- Carries a toy's 35 g head from a swivel behind it, so a child can turn the face toward the sun.
- Datum: the top face of the head's cross bar, midway between two sockets, each 4 mm across and right through the bar's 5 mm, 7.7 mm apart across the head.
- The swivel's axis is upright, 23.1 mm behind the datum. Its split pin snaps into a 4 mm hole through 5 mm of material.
- The swivel's top face, 9 mm across, lies 1.5 mm below the datum's level. A rubber ring of 7.5 mm mean diameter is squeezed in that gap and pushes up with some 12 N.
- Turning the head takes about 36 mN·m.
- It should offer spare 4 mm holes at 7.7 mm pitch for other models.
- Pressed on by hand, without glue. 100,000 a year.

This is a flat T-shaped beam in moulded ABS, 5 mm thick to suit the swivel's pin. Its underside is one plane: it seats on the cross bar in front and bears on the rubber ring behind, so the gap at the ring depends on no step in this piece. The end widens to a 9.2 mm disc to seat the ring.

Two pegs under the foot enter the bar. One would let the head twist; two, 7.7 mm apart, share the 36 mN·m as 36 / 7.7 = 4.7 N each. They have crush ribs for a hand-pressed fit, and a 1.8 mm core hole to keep them from sinking.

The reach is three pitches, so holes at 7.7 and 15.4 mm come free for other models. The foot is hollowed from above to a 1.5 mm floor; from the first hole back the beam is solid.

The part in CadQuery (millimetres):

```python
"""Neck arm. Lies on the cross bar and reaches back to the swivel.
X runs across the head, Y to its back, Z up; the datum on the bar's top face is at (0, 0, 9)."""

from math import cos, radians, sin, sqrt
import cadquery as cq

HOLE, BOSS, PITCH = 4.0, 6.4, 7.7
BEAM_W, BEAM_T, RIM, WALL = 7.5, 5.0, 1.1, 1.5
DRAFT = 1.0
CORE_DRAFT = 0.6
PLAY = 0.2
LEAD = 0.3
PEG_L = 4.4
CRUSH = 0.16
PIN_PLAY = 0.1  # between a peg's core and its hole, across
GAP = 1.5
SHAFT = (0, 0)
RING_SEAT = 9.0
NECK_ARM_L = 3 * PITCH
FOOT_PEGS = (-PITCH / 2, PITCH / 2)


def polar(origin, radius, angle):
    return origin[0] + radius * cos(radians(angle)), origin[1] + radius * sin(radians(angle))


def ribbed_peg(hole=HOLE, length=PEG_L, taper=0.0):
    """A peg that a hand presses in with some 35 N: its eight-sided core is clear of the hole even at the moulding's limits, and only four ribs crush"""
    crest, core = (hole + CRUSH) / 2, (hole - PIN_PLAY) / 2
    ribs = cq.Workplane("XY").polygon(4, 2 * crest).extrude(length, taper=taper / 2)
    envelope = (
        cq.Workplane("XZ")
        .polyline([(0, 0), (crest + 0.1, 0), (crest + 0.1, length - 3 * LEAD), (0.9 * core - LEAD / 2, length), (0, length)])
        .close()
        .revolve(360, (0, 0, 0), (0, 1, 0))
    )
    return (
        cq.Workplane("XY")
        .polyline([polar(SHAFT, core, 22.5 + 45 * k) for k in range(8)])
        .close()
        .extrude(length, taper=taper)
        .union(ribs)
        .intersect(envelope)
    )


BAR_SEAT = BEAM_T / 2 + GAP

under, holes, pegs = BAR_SEAT + BEAM_T, [(0, k * PITCH) for k in (1, 2, 3)], [(x, 0) for x in FOOT_PEGS]

# A body that is drafted both ways from its parting plane.
parting = cq.Workplane("XY", origin=(0, 0, under + BEAM_T / 2))
foot = parting.slot2D(PITCH + BEAM_W, BEAM_W).extrude(BEAM_T / 2, both=True, taper=DRAFT)
stem = parting.center(0, NECK_ARM_L / 2).rect(BEAM_W, NECK_ARM_L).extrude(BEAM_T / 2, both=True, taper=DRAFT)
ring = parting.center(0, NECK_ARM_L).circle((RING_SEAT + PLAY) / 2).extrude(BEAM_T / 2, both=True, taper=DRAFT)
part = foot.union(stem).union(ring)

# The hollow in the foot, inside the rim and up to the first boss
side, inner, end = BEAM_W / 2, BEAM_W / 2 - RIM, PITCH / 2
boss_y = PITCH - sqrt((BOSS / 2) ** 2 - inner**2)
bend = side - RIM * cos(radians(45))
hollow = (
    cq.Workplane("XY", origin=(0, 0, under + BEAM_T))
    .moveTo(-end, -inner)
    .lineTo(end, -inner)
    .threePointArc((end + inner, 0), (end, inner))
    .lineTo(side, inner)
    .threePointArc((bend, bend), (inner, side))
    .lineTo(inner, boss_y)
    .threePointArc((0, PITCH - BOSS / 2), (-inner, boss_y))
    .lineTo(-inner, side)
    .threePointArc((-bend, bend), (-side, inner))
    .lineTo(-end, inner)
    .threePointArc((-end - inner, 0), (-end, -inner))
    .close()
    .extrude(-(BEAM_T - WALL), taper=DRAFT)
)
part = part.cut(hollow)
part = part.cut(cq.Workplane("XY", origin=(0, 0, under)).pushPoints(holes).circle(HOLE / 2).extrude(BEAM_T))

peg = ribbed_peg(taper=CORE_DRAFT).rotate((0, 0, 0), (1, 0, 0), 180)
for at in pegs:
    part = part.union(peg.translate((*at, under)))

# Holes that open with draft toward the hollow
eyes = (
    cq.Workplane("XY", origin=(0, 0, under - PEG_L))
    .pushPoints(pegs)
    .circle(1.8 / 2)
    .extrude(PEG_L + WALL, taper=-CORE_DRAFT)
)

result = part.cut(eyes)
```
